- A slip clutch sits on the tail of a robot joint's motor shaft. This part holds it up off the shaft's rear bearing.
- Shaft: 30 mm, straight, up to 3,800 rpm. The part goes on over its end.
- Below, at height 0: the bearing's inner ring, 30 mm bore and 34.8 mm outside. The shields beside it must not be touched.
- Around it: a fixed housing with a 39 mm hole, whose upper face lies at height 5 mm.
- Above: the clutch's lowest ring, 30.2 mm bore and 38 mm outside. It turns with the shaft and must run 0.5 to 1 mm above the housing's face.
- The clutch spring presses down with up to 139 N, all the time.
- Dry, with some lining dust.
- Yearly need: 4,500.

The spring's 139 N has to reach the bearing's inner ring and nothing else. A plain sleeve does that. On π/4 × (34.5² − 30.1²) = 223 mm² the pressure is 0.6 MPa, so 6061-T6 is ample, and it adds little to the spinning mass. It is turned from tube, which leaves little to cut away.

The outside is 34.5 mm, just within the inner ring's 34.8 mm, so it stays off the shields. That also leaves 2.25 mm to the fixed housing all round.

The bore is 30.1 mm. It slides over the shaft by hand, because the shaft only has to centre it. A 0.3 mm chamfer at the lower end leads it on.

Its length is 5.6 mm: 5 mm to the housing's face and 0.6 mm of running gap for the clutch ring above.

The model, in CadQuery:

```python
"""Arm clutch sleeve."""

import cadquery as cq

BREAK = 0.3
SPIGOT_PLAY = 0.1
CLUTCH_LIFT = 0.6


class Size:
    """One size of joint."""

    def __init__(s, tail_bearing, rear_wall):
        s.tail_bearing = tail_bearing
        s.rear_wall = rear_wall


ARM_DRIVE = dict(tail_bearing=(30, 42, 7), rear_wall=5)
SHOULDER = Size(**ARM_DRIVE)


def clutch_sleeve(s):
    """It carries the clutch on the rear bearing's inner ring."""
    bore, outside, length = (s.tail_bearing[0] + SPIGOT_PLAY) / 2, inner_ring_r(*s.tail_bearing[:2]) - 0.15, s.rear_wall + CLUTCH_LIFT
    return (
        cq.Workplane("XY")
        .circle(outside)
        .circle(bore)
        .extrude(length)
        .faces("<Z")
        .edges(cq.selectors.RadiusNthSelector(0))
        .chamfer(BREAK)
    )


def inner_ring_r(bore, outside):
    return bore / 2 + (outside - bore) / 5


s = SHOULDER

result = clutch_sleeve(s)
```
